- Carries one wheel of a robot and drives it from a gear in a greased, sealed case.
- Datum: the shaft's inner end, at 0 mm.
- 0 to 14: bearing 6204, bore 20. Nothing clamps its inner ring, and it turns under load.
- 27 to 61: gear, bore 25, with an 8 mm keyway. Its teeth lie from 41 to 59 on a 75 mm pitch circle, with a pressure angle of 20°, and mesh with one idler.
- 61 to 76: bearing 6205, bore 25.
- 76 to 106: wheel hub, bore 25, with an 8 mm keyway. It slides on by hand. A cap on its outer face takes an M8 screw that pulls hub, bearing and gear together.
- Between 14 and 27 the case leaves a 47 mm bore.
- Loads: 160 N m if this wheel takes all of its drive's peak torque; 850 N upward at 100.5 mm from a kerb; 220 N sideways at the ground, 200 mm from the axis, in turns. Speed up to 50 rpm.
- 400 a year.

Torque settles the size. With a keyway 4 mm deep, 21 mm of the 25 mm shaft is left, and 160 N m gives 16T/πd³ = 88 MPa. Heat-treated 42CrMo4 carries that easily. The kerb load adds 18 MPa of bending, and a turn's 44 N m adds 29. Those two peak at the outer bearing, but the gear's teeth bend the shaft more: 160 N m at a radius of 37.5 mm and 20° is a push of 4540 N, 43 mm from the middle of the inner bearing and 18.5 mm from that of the outer one. That makes 59 N m, or 65 MPa on the 21 mm left at the keyway. If all three loads bend it the same way, the shaft sees 108 N m there, or 119 MPa. With the torsion that is √(119² + 3 × 88²) = 194 MPa, against a yield strength of about 750, so the size stands.

The shaft is turned from bar, and both bearing seats are ground in one holding so that they run true. The inner seat is 20.01 mm, so that the unclamped ring can't creep. A 28 mm collar from 14 to 27 separates that bearing from the gear and is the shoulder that the M8 screw pulls against. Beyond 76 mm the shaft is 0.03 mm thinner, so the hub slides on.

The two keyways stop short of the outer bearing's seat. The shaft ends at 105.5 mm, 0.5 mm inside the hub, so the cap clamps the hub and not the shaft.

CAD program (CadQuery, mm):

```python
"""Short wheel shaft."""

import cadquery as cq

PITCH = {3: 0.5, 4: 0.7, 5: 0.8, 6: 1, 8: 1.25, 10: 1.5, 12: 1.75}
CORE = {3: 2.5, 4: 3.3, 5: 4.2, 6: 5, 8: 6.8, 10: 8.5, 12: 10.2}
KEYS = {4: (4, 2.5, 1.8), 6: (6, 3.5, 2.8), 8: (7, 4, 3.3)}  # DIN 6885 width: height, depth in the shaft, depth in the hub
BEARINGS = {"6000": (10, 26, 8), "6004": (20, 42, 12), "6005": (25, 47, 12), "6204": (20, 47, 14), "6205": (25, 52, 15), "6804": (20, 32, 7)}
SLIDE_FIT = 0.03  # clearance of a hub or collar on its shaft
JOURNAL_FIT = 0.01  # interference of an inner ring that turns under the drive's load, with nothing to clamp it
WHEEL_JOURNAL = BEARINGS["6204"][0] + JOURNAL_FIT
GASKET_GAP = 0.4
INNER_WHEEL_X = 312
HUB_PILOT_L = 3
GEAR_HUB = 14
GEAR_BORE = 25
CASE_X = 249
CASE_DEPTH = 20.6
GEAR_X, ARM_COVER_X = CASE_X + 1, CASE_X + CASE_DEPTH + GASKET_GAP
WHEEL_SHAFT_X = 209
GEAR_KEY = (3, 8, 32)
HUB_KEY = (-12, 8, 25)


def cylinder(d, z0, z1):
    return cq.Workplane("XY", origin=(0, 0, z0)).circle(d / 2).extrude(z1 - z0)


def key_seat(d, z, width, length):
    """A closed keyway on the +x side of a shaft."""
    return (
        cq.Workplane("YZ", origin=(d / 2 - KEYS[width][1], 0, z))
        .slot2D(length, width, 90)
        .extrude(width)
    )


hub_x = INNER_WHEEL_X

journal, width, gear, hub = WHEEL_JOURNAL, BEARINGS["6204"][2], GEAR_X - WHEEL_SHAFT_X, hub_x - WHEEL_SHAFT_X
end, seat, step = hub + HUB_PILOT_L - 0.5, GEAR_BORE, ARM_COVER_X + BEARINGS["6205"][2] - WHEEL_SHAFT_X

shaft = (
    cylinder(journal, 0, width).faces("<Z").edges().chamfer(0.8)
    .union(cylinder(28, width, gear - GEAR_HUB).edges("%CIRCLE").chamfer(0.3))
    .union(cylinder(seat, gear - GEAR_HUB, step))
    .union(cylinder(seat - SLIDE_FIT, step, end).faces(">Z").edges().chamfer(0.8))
    .cut(key_seat(GEAR_BORE, gear + GEAR_KEY[0], *GEAR_KEY[1:]))
    .cut(key_seat(GEAR_BORE, hub + HUB_KEY[0], *HUB_KEY[1:]))
    .cut(cylinder(8, end - 19, end))
    .cut(cylinder(CORE[8], end - 19 - 2 * PITCH[8], end))
)

result = shaft
```
